The upper ends of three live 480 V busbars face a wiring space, and a steel cover bridges them but leaves its front open below 92 mm, and below 122 mm for 160 mm across the bus; this part must close that opening down to the pan. Measured from the bus's middle, the cover's front face and the pan, the cover's inside runs from -264.7 to 563.4 mm across, from 1.9 to 231 mm back and up to 176.3 mm high, with 1.9 mm rounds in its corners, and its roof has two 5.1 mm holes at -85.7 and 384.3 mm, 36.3 mm back. Four tabs, 25 × 1.9 mm, come through the front at -70, 70, 384.3 and 524.3 mm, 135.3 mm up, and reach 9 mm in; the bars' insulators end 1.4 mm behind the front face and the bars 8.6 mm in front of it, the air is at about 68 °C, and 2,000 panels are built a year.

Steel close to the bar ends is what the cover's opening avoids, so the piece that fills it has to insulate. I use flame-retardant polycarbonate, 1.5 mm thick, which stays stiff at 68 °C.

It is one sheet folded into an L. The upright lies against the back of the steel front, 0.5 mm clear of the insulators and 10.5 mm from the bars, and reaches down to the pan. The other leg lies under the cover's roof, where two rivets hold it, so no fastener comes near the bus. That leg runs back to 200 mm.

Only the rivet hole at -85.7 mm is round; the one at 384.3 mm is a slot, 5.5 mm wide and 9 mm long in the direction of the fold. From 20 to 68 °C polycarbonate grows 1.3 mm more than steel over the 470 mm between them, and two round holes would give only 0.1 mm, so the sheet would bow and could crack at its rivets. The slot gives the 5 mm rivet 2 mm each way, which leaves 0.7 mm for the die's errors, and it is wide enough not to grip the shank, which swells as it is set. This rivet is set over a 0.2 mm shim, which is then drawn out, so that the sheet can slide. The four tab slots are 5 mm wider than the tabs, as the farthest shifts 1.6 mm.

The fold has a 2 mm inner radius, so its outside, at 3.5 mm, clears the 1.9 mm round in the steel corner. The sheet is 820 mm wide and stops 4 mm short of each side for the same reason. Four slots, 30 × 3 mm, let the tabs through. The blank is cut on a steel-rule die and folded hot over a form.

The model, in CadQuery:

```python
"""End barrier. The bus's middle is x = -133.35; y = 0 is the front face of the steel cover, and z = 0 the pan."""

import cadquery as cq

SHEET = 1.9  # 14 gauge
COVER_Z = 168
RIGHT_COVER_XS = (212, 430)
COVER_FIX, COVER_TAB = 70, (25, 9)  # half the distance between the two tabs of a pair; a tab's width and reach
END_COVER_XS = (-400, 432)
END_COVER_Z = 210
BARRIER_T, BARRIER_R, BARRIER_L, BARRIER_RIVETS = 1.5, 2, 200, [(-219, 665), (251, 665)]
PAN_Z = 31.75
BUS_X = -133.35
SPACE_END = 628.65
RUN = 0.1

COVER_XS = (BUS_X, sum(RIGHT_COVER_XS) / 2)
COVER_FIX_XS = [x + dx for x in COVER_XS for dx in (-COVER_FIX, COVER_FIX)]

top = END_COVER_Z - PAN_Z - SHEET
bend = BARRIER_R + BARRIER_T  # outer bend radius
x0, x1 = END_COVER_XS[0] + 6, END_COVER_XS[1] - 6

barrier = (
    cq.Workplane("YZ", origin=(x0, 0, 0))
    .moveTo(SHEET, 0)
    .lineTo(SHEET, top - bend)
    .tangentArcPoint((SHEET + bend, top), relative=False)
    .lineTo(BARRIER_L, top)
    .lineTo(BARRIER_L, top - BARRIER_T)
    .lineTo(SHEET + bend, top - BARRIER_T)
    .tangentArcPoint((SHEET + BARRIER_T, top - bend), relative=False)
    .lineTo(SHEET + BARRIER_T, 0)
    .close()
    .extrude(x1 - x0)
)

tab_slots = (
    cq.Workplane("XZ")
    .pushPoints([(x, COVER_Z - PAN_Z - SHEET / 2) for x in COVER_FIX_XS])
    .rect(COVER_TAB[0] + 5, 3)  # the warm sheet shifts along the steel
    .extrude(-5)
)

fixed, sliding = [(x, y - SPACE_END) for x, y in BARRIER_RIVETS]

rivet_holes = (
    cq.Workplane("XY", origin=(0, 0, top))
    .pushPoints([fixed])
    .circle((5 + RUN) / 2)
    .pushPoints([sliding])
    .slot2D(9, 5.5)  # its rivet is set loose, so that the sheet can grow
    .extrude(-BARRIER_T)
)

result = barrier.cut(tab_slots).cut(rivet_holes)
```
